We need the fingers that hold patch cords at the side of a cable duct: one finger to each 2U (88.9 mm), 22 in a row 1,955.8 mm long, four rows a duct.

The row is welded to a steel flange 25 mm wide. Measured out from that flange's face, the door's inside is at 169 mm. The flange has a 3 mm slit 133 mm from the row's middle, which must be bridged. Cords up to 7 mm thick are slipped in from the front one by one and must not fall out as a bundle. A plastic guard will clip over each finger and wants at least 80 mm of straight edge.

Someone will drag a bundle with 30 N at the tip, sideways or down, and the finger shouldn't stay visibly bent. We build 1,500 ducts a year, and the press line takes strip up to 1,250 mm wide.

A full row is wider than the strip, so a comb has 11 fingers and is 977.9 mm long. Two make a row, 12,000 a year, which pays for a progressive die. The joint falls at the row's middle, clear of the slit. Material is 1.5 mm DC01, powder coated.

Each finger is 158 mm long and 25.4 high, with 7.5 mm lips that stiffen it and give cords a rounded edge. The lips are straight for 107 mm. They need reliefs at their ends, and there the finger is only 17.4 high. Flat, that section would see 30 × 119 / 6.5 = 549 MPa sideways. A bead 4.5 high, running from near the foot to well between the lips, brings it to 119 MPa. The flat sheet behind the bead may still take a small set, to be tested.

T-heads 76 high leave 12.9 mm between neighbours: a cord passes, a bundle doesn't. A 20 mm foot takes the spot welds.

The part in CadQuery (millimetres):

```python
"""Finger comb. Fingers along y from the foot at y = 0; foot, lips and T-heads are bent toward +x."""

import cadquery as cq

U = 44.45  # EIA-310 rack unit
T, R = 1.5, 1.5  # 16-gauge frame sheet, inside bend radius
BEND = R + T
FINGER_PITCH = 2 * U
FINGERS = 11  # two combs make a row of 22, as the die takes strip to 1250
COMB_H = FINGERS * FINGER_PITCH
COMB_BACK = 20
FINGER_L = 158
FINGER_H = 25.4
COMB_FOOT, FINGER_LIP = 20, 7.5  # welding flange, and the edges that cables lie on
ROOT_H, ROOT_END, ROOT_R, SHOULDER_R = 38, 39, 5, 8
RELIEF, RELIEF_R = 2, 0.75
LIP_START, LIP_END, LIP_R = ROOT_END + RELIEF, 148, 2
NECK_H = FINGER_H - 2 * BEND - 2
HEAD_H = 76
HEAD_W, HEAD_START, HEAD_R = 13, 4, 5  # T-head, behind the door
BEAD_Y, BEAD_L, BEAD_W, BEAD_H = 36, 51, 4, 4.5  # its top; it stiffens the root from the foot to well between the lips
SIDES = (-1, 1)
FINGER_LEVELS = [(n - FINGERS // 2) * FINGER_PITCH for n in range(FINGERS)]


def bent(x, y, height):
    """Sheet with one bend at the z axis: its outer faces run x and y far from there."""
    return (
        cq.Workplane("XY")
        .moveTo(0, y)
        .lineTo(0, BEND)
        .tangentArcPoint((BEND, -BEND))
        .lineTo(x, 0)
        .lineTo(x, T)
        .lineTo(BEND, T)
        .tangentArcPoint((-R, R))
        .lineTo(T, y)
        .close()
        .extrude(height / 2, both=True)
    )


def corners(body, *places):
    """The edges centred at each (x, y, height): two of them, so far apart in z."""
    centres = [cq.Vector(x, y, k * height / 2) for x, y, height in places for k in SIDES]
    return body.edges().filter(lambda e: any((e.Center() - c).Length < 0.01 for c in centres))


# channel with the two lips
lip_l = LIP_END - LIP_START
channel = (
    cq.Workplane("XY")
    .box(FINGER_LIP, lip_l, FINGER_H, centered=(False, False, True))
    .edges("|Y and <X")
    .fillet(BEND)
)
inside = (
    cq.Workplane("XY")
    .box(FINGER_LIP, lip_l, FINGER_H - 2 * T, centered=(False, False, True))
    .edges("|Y and <X")
    .fillet(R)
    .translate((T, 0, 0))
)
lips = channel.cut(inside).edges("|Z and >X").fillet(LIP_R).translate((0, LIP_START, 0))

# flat face of the finger
outline = [
    (BEND, FINGER_PITCH / 2),
    (COMB_BACK, FINGER_PITCH / 2),
    (COMB_BACK, ROOT_H / 2),
    (ROOT_END, ROOT_H / 2),
    (ROOT_END, NECK_H / 2),
    (LIP_START, NECK_H / 2),
    (LIP_START, FINGER_H / 2 - BEND),
    (LIP_END, FINGER_H / 2 - BEND),
    (LIP_END, NECK_H / 2),
    (FINGER_L - BEND, NECK_H / 2),
]
face = (
    cq.Workplane("YZ")
    .polyline(outline + [(y, -z) for y, z in reversed(outline)])
    .close()
    .extrude(T)
)
face = corners(face, (T / 2, COMB_BACK, ROOT_H)).fillet(ROOT_R)
face = corners(face, (T / 2, ROOT_END, ROOT_H)).fillet(SHOULDER_R)
face = corners(face, *[(T / 2, y, NECK_H) for y in (ROOT_END, LIP_START, LIP_END)]).fillet(RELIEF_R)

# T-head and the bend that carries it
head_bend = bent(HEAD_START, FINGER_L - LIP_END, NECK_H).mirror("XZ").translate((0, FINGER_L, 0))
head_neck = (
    cq.Workplane("XZ", origin=(BEND + HEAD_W / 2, FINGER_L, 0))
    .rect(HEAD_W, NECK_H)
    .extrude(T)
)
head = (
    cq.Workplane("XZ", origin=(HEAD_START + HEAD_W / 2, FINGER_L, 0))
    .rect(HEAD_W, HEAD_H)
    .extrude(T)
    .edges("|Y")
    .fillet(HEAD_R)
    .union(head_neck)
)
head = corners(head, (HEAD_START, FINGER_L - T / 2, NECK_H)).fillet(RELIEF_R)

finger = face.union(lips).union(head_bend).union(head)

bead = (
    cq.Workplane("YZ", origin=(0, BEAD_Y, 0))
    .slot2D(BEAD_L + 2 * BEAD_H, BEAD_W + 2 * BEAD_H)
    .extrude(BEAD_H, taper=45)
)

comb = bent(COMB_FOOT, COMB_BACK, COMB_H)
for z in FINGER_LEVELS:
    comb = (
        comb.union(finger.translate((0, 0, z)))
        .union(bead.translate((T, 0, z)))
        .cut(bead.translate((0, 0, z)))
    )

result = comb
```
